- Job: hold a lidar above the deck of an outdoor robot, so that lidar and holder lift off together from above.
- Datum: the seat below the deck, on the lidar's axis. The lidar's base must stand 26 mm above it.
- Seat: four M5 nuts at x ±48, y ±29 mm; 4.2 mm dowel holes at x ±44 mm; a hole 64 mm across in the middle.
- Lidar: base 100 mm across, one 1/4-20 thread on the axis, dowel holes of 4.1 mm at x ±44 mm, and a plug 16 mm across at y = 20 mm that hangs down.
- Deck: its top is 6 mm above the seat. A rubber grommet lines its hole, with a bore of 123.5 mm and a lip 135 mm across that stands 1 mm proud. Rain must run off outside the lip.
- Load: a push of 100 N at the lidar's top, 140 mm above the seat.
- Quantity: 60 a year.

The shape is round and must seal in a round grommet, so it is turned from 6061 aluminium, then drilled on the mill.

The lower 13 mm is 126 mm across. That stretches the 123.5 mm grommet by 2.5 mm, which seals the deck. Above it the flange widens to 140 mm, 2.5 mm beyond the grommet's lip on every side. A 3 mm chamfer under the rim would lead clinging rain back to 134 mm across, 0.5 mm inside the lip's edge. So the underside rises 1 mm from a sharp edge at 140 mm, which is only deburred, to the neck, and rain drips from that edge.

The four M5 screws lie 56 mm from the axis. Their counterbores, 9.5 mm wide and 6 mm deep, start just outside the lidar's 50 mm radius. A key therefore reaches them with the lidar in place, and the two lift off as one. But the counterbores also catch rain, and nothing in the part's shape stops it from seeping past the heads and down the 5.5 mm holes to below the deck, or under the lidar to the plug's hole. So the lidar's rim is set in a thin film of sealant, and the four heads are bedded in sealant each time they are fitted.

The lidar's own screw comes from below through a 6.8 mm hole. Two reamed holes hold 4 mm dowels that reach into both lidar and seat, so the heading returns after service. A 20 mm hole passes the plug.

The part in build123d (millimetres):

```python
"""Lidar flange."""

from functools import cache
from math import radians, sin, tan
from build123d import *

SIDES = (1, -1)
CLEAR = {3: 3.4, 4: 4.5, 5: 5.5, 6: 6.6, 8: 9, 10: 11}
SEAT_FIT = -0.02


def grid(x, y):
    return [(i * x, j * y) for i in SIDES for j in SIDES]


DECK_Z = 396
LIDAR_Z = 416
LIDAR_FLANGE_D, LIDAR_STEP_D, LIDAR_STEP = 140, 126, 6
LIDAR_SCREWS = grid(48, 29)
LIDAR_DOWELS = [(-44, 0), (44, 0)]
LIDAR_LEAD = (0, 20)
LIDAR_LEAD_HOLE = 20
LIDAR_SEAT_Z = 390


def outline(points):
    """A face through corners (x, y) or (x, y, radius)."""
    corners = []
    for a, p, b in zip(points[-1:] + points[:-1], points, points[1:] + points[:1]):
        here, r = Vector(*p[:2]), p[2] if len(p) > 2 else 0
        u, v = (Vector(*a[:2]) - here).normalized(), (Vector(*b[:2]) - here).normalized()
        half = radians(u.get_angle(v)) / 2
        corners.append([here + u * r / tan(half), here + (u + v).normalized() * r * (1 / sin(half) - 1), here + v * r / tan(half)] if r else [here])
    edges = []
    for corner, following in zip(corners, corners[1:] + corners[:1]):
        if len(corner) == 3:
            edges.append(Edge.make_three_point_arc(*corner))
        if (corner[-1] - following[0]).length > 1e-6:
            edges.append(Edge.make_line(corner[-1], following[0]))
    return Face(Wire(edges))


def rod(d, z0, z1, at=(0, 0)):
    return Solid.make_cylinder(d / 2, abs(z1 - z0), Plane((at[0], at[1], min(z0, z1))))


def holes(points, d, z0, z1, plane=Plane.XY):
    add([plane.location * rod(d, z0, z1, p) for p in points], mode=Mode.SUBTRACT)


LIDAR_FLANGE_T, LIDAR_NECK, DOWEL_HOLE = LIDAR_Z - LIDAR_SEAT_Z, DECK_Z + LIDAR_STEP - LIDAR_SEAT_Z, 4 + SEAT_FIT
LIDAR_FLANGE_SECTION = [(0, 0), (LIDAR_STEP_D / 2 - 1.5, 0), (LIDAR_STEP_D / 2, 1.5), (LIDAR_STEP_D / 2, LIDAR_NECK + 1), (LIDAR_FLANGE_D / 2, LIDAR_NECK),  # rain drips from this sharp edge
                        (LIDAR_FLANGE_D / 2, LIDAR_FLANGE_T - 2), (LIDAR_FLANGE_D / 2 - 2, LIDAR_FLANGE_T), (0, LIDAR_FLANGE_T)]


@cache
def make_lidar_flange():
    with BuildPart() as flange:
        with BuildSketch(Plane.XZ):
            add(outline(LIDAR_FLANGE_SECTION))
        revolve(axis=Axis.Z)
        holes([(0, 0)], 6.8, 0, LIDAR_FLANGE_T)  # 1/4-20 screw
        holes([LIDAR_LEAD], LIDAR_LEAD_HOLE, 0, LIDAR_FLANGE_T)
        holes(LIDAR_DOWELS, DOWEL_HOLE, 0, LIDAR_FLANGE_T)
        holes(LIDAR_SCREWS, CLEAR[5], 0, LIDAR_FLANGE_T)
        holes(LIDAR_SCREWS, 9.5, LIDAR_FLANGE_T - 6, LIDAR_FLANGE_T)  # the heads are bedded in sealant
    return flange.part


result = make_lidar_flange()
```
